This plate closes the body of a 10-inch quadcopter and carries its battery. Take the aircraft's centre as the datum, with y positive toward the tail.

Requirements:
- Rest on eight 5 mm posts with M3 threads, at (±9.6, ±35.2), (±16, -89) and (±10, 98.3).
- Carry a battery of 11 N, strapped on between y = -31 and y = 69 over a 2 mm rubber pad, which is open round the two screw heads beneath it. In the hardest climb it presses with five times its weight.
- Locate the tops of two upright camera plates, each 2 mm thick, by tabs 6 mm long centred at (±10.5, -86.4).
- Leave the 19 mm wide camera at the nose open from above, forward of y = -98.
- Come off with a hex key for repairs.
- Add as little mass as possible; 20,000 a year are needed.

A flat plate on eight screws does the whole job, so it is blanked from 2 mm 7075-T6, about 205 mm long. At 20,000 a year a blanking tool costs less per plate than cutting each outline. The screws have button heads 1.65 mm high, so the two under the battery stay below the top of its pad.

The width follows the posts: 40 mm at the nose, 27 mm at the waist. Two windows lighten the long bays and leave a rail on each side. The rear bay is the worst place. If all 55 N stood midway between its posts, 63 mm apart, the moment would be 870 N mm. The two rails there total 14.6 mm in width, which gives about 90 MPa against roughly 500.

The camera plates' tabs enter slots with 0.3 mm of play, and reliefs at the slot corners keep their radii away from the tabs. A notch 19.2 mm wide opens the nose above the camera. An 8.5 mm hole with two small ones beside it lies near the tail.

CAD program (CadQuery, mm):

```python
"""Top plate."""

import math

import cadquery as cq

CORNERS = [(1, -1), (-1, -1), (-1, 1), (1, 1)]  # front left, front right, rear right, rear left
PLATE_T = 2
M3_CLEAR = 3.2
WAIST_POST = (9.6, 35.2)
NOSE_POST = (16, -89)
TAIL_POST = (10, 98.3)


def both(points):
    """The points and their images across the centre line."""
    return [(side * x, y) for x, y in points for side in (1, -1)]


def four(point):
    return [(sx * point[0], sy * point[1]) for sx, sy in CORNERS]


def across(half):
    """A whole outline from its +x half; corners are (x, y, radius)."""
    return half + [(-x, y, r) for x, y, r in reversed(half) if x]


def along(half):
    """The same from its +y half."""
    return half + [(x, -y, r) for x, y, r in reversed(half) if y]


END_POSTS = both([NOSE_POST, TAIL_POST])
CAMERA_W = 19
TAB_Y, TAB_L, TAB_PLAY = -86.4, 6, 0.3
RELIEF_W, RELIEF_L, RELIEF_R = 1.7, 1.1, 0.8  # at the corners of tabs and their slots


def tab_slot(x):
    """The slot of a camera plate's tab, with a relief to the side at each corner."""
    w, l = (PLATE_T + TAB_PLAY) / 2, (TAB_L + TAB_PLAY) / 2
    flank = along([(w + RELIEF_L, l, RELIEF_R), (w + RELIEF_L, l - RELIEF_W, RELIEF_R), (w, l - RELIEF_W, 0.2)])
    return [(x + u, TAB_Y + v, r) for u, v, r in across(flank)]


TAB_SLOTS = [tab_slot(side * (CAMERA_W + PLATE_T) / 2) for side in (1, -1)]
NOSE = [(15.6, -79, 2), (20.2, -85.5, 3), (20.2, -90, 5)]
TOP_FLANK = [(12.2, 69.5, 0), (14.6, 53, 10), (16.6, 42, 6), (16.6, 35, 4), (13.6, 27, 4)]
TOP_OUTLINE = across([(0, 92.7, 1.5), (5.4, 95.4, 1.5), (7.2, 106.8, 0.6), (13, 101.3, 2), (15.2, 88.8, 2), (11.7, 82, 2), (*TOP_FLANK[0][:2], 10), *TOP_FLANK[1:],
                      (13.6, -30, 4), (16.8, -39, 4), *NOSE, (13.6, -98.8, 1), (9.6, -98.8, 0.5), (9.6, -88.7, 9.4)])
TOP_WINDOWS = [across([(0, 76.2, 1.5), (4.4, 72.7, 1.5), (8.2, 46.8, 1.5), (0, 41, 1.5)]),
               across([(0, -45.5, 1.5), (4.9, -50.5, 1.5), (4.9, -77.3, 1.5), (0, -81.7, 1.5)])]
AERIAL_Y, AERIAL_D, AERIAL_SCREW_X, AERIAL_SCREW_D = 86.5, 8.5, 6.9, 2


def outline(corners):
    """The closed wire through corners (x, y, radius), each rounded by an arc."""
    points = [cq.Vector(x, y) for x, y, _ in corners]
    wire = cq.Workplane("XY")
    for i, (x, y, r) in enumerate(corners):
        corner = points[i]
        back = (points[i - 1] - corner).normalized()
        ahead = (points[(i + 1) % len(points)] - corner).normalized()
        half_angle = back.getAngle(ahead) / 2
        setback = r / math.tan(half_angle)
        start = corner + back * setback
        middle = corner + (back + ahead).normalized() * (r / math.sin(half_angle) - r)
        end = corner + ahead * setback
        wire = wire.lineTo(start.x, start.y) if i else wire.moveTo(start.x, start.y)
        wire = wire.threePointArc((middle.x, middle.y), (end.x, end.y))
    return wire.close()


plate = outline(TOP_OUTLINE).extrude(PLATE_T)
for window in TOP_WINDOWS + TAB_SLOTS:
    plate = plate.cut(outline(window).extrude(PLATE_T))

result = (
    plate.faces(">Z").workplane(origin=(0, 0, 0))
    .pushPoints([(0, AERIAL_Y)]).hole(AERIAL_D)
    .pushPoints(both([(AERIAL_SCREW_X, AERIAL_Y)])).hole(AERIAL_SCREW_D)
    .pushPoints(four(WAIST_POST) + END_POSTS).hole(M3_CLEAR)
)
```
